Please close the underside of the radio housing on the robot's back. The housing is an upright aluminium box, 100 × 180 mm outside and open below. Take its lower end as zero and its centre as origin, x across the 100 mm.

The radio inside has four bosses of 10 mm diameter with M5 threads, at x = ±26 and y = ±42. They end 2 mm below zero. A 3 mm foam sheet covers the whole end of the box and has to be squeezed to 2 mm; it then pushes back with about 0.04 MPa. A 16 mm socket comes down at x = -22, y = 0 and ends 11 mm below zero. Its M12 plug needs the last 6 mm free.

It rains on this box, and mud comes up from the tracks. One a robot, 100 a year.

A flat plate does this: aluminium 6061-T6, laser cut, tumbled and painted against the weather. It has the box's outline, 100 × 180 mm, with 2 mm corners.

It is screwed up against the four bosses, so they set the foam's squeeze and not the mechanic's hand. The screw holes are 5.5 mm for M5.

The ends overhang the screws by 48 mm. Under the foam's pressure a 3 mm plate bends there by about 0.2 mm, and most of the 1 mm squeeze remains. At 2 mm it would bend 3.4 times as much and lose about half of it.

The plate lies between 2 and 5 mm below the box, which leaves exactly the 6 mm that the plug needs. The socket's hole is 16.5 mm.

CAD program (FreeCAD, mm):

```python
"""Radio floor. Here z = 0 is the plate's underside, 5 mm below the box's lower end; z points up."""

import FreeCAD as App
import Part
from FreeCAD import Vector

CLEAR = {3: 3.4, 4: 4.5, 5: 5.5, 6: 6.6, 8: 9, 10: 11}


def grid_of(xs, ys):
    return [(x, y) for x in xs for y in ys]


def both(v):
    return (-v, v)


RADIO = (100, 180, 160)
RADIO_LID_T = 3
RADIO_LID_SCREWS = grid_of(both(26), both(42))
AERIALS = grid_of([-22], (-64, 0, 64))


def panel(w, h, t, r):
    plate = Part.makeBox(w, h, t, Vector(-w / 2, -h / 2, 0))
    corners = [e for e in plate.Edges if e.BoundBox.ZLength > t / 2]
    return plate.makeFillet(r, corners)


def drill(piece, points, d, z0, z1):
    """Holes in the piece that is being built, from z0 to z1 along z."""
    holes = [Part.makeCylinder(d / 2, abs(z1 - z0), Vector(x, y, min(z0, z1))) for x, y in points]
    return piece.cut(holes)


sockets = AERIALS[1:2]

lid = panel(*RADIO[:2], RADIO_LID_T, 2)
lid = drill(lid, RADIO_LID_SCREWS, CLEAR[5], 0, RADIO_LID_T)
lid = drill(lid, sockets, 16.5, 0, RADIO_LID_T)

result = lid
Part.show(result)
```
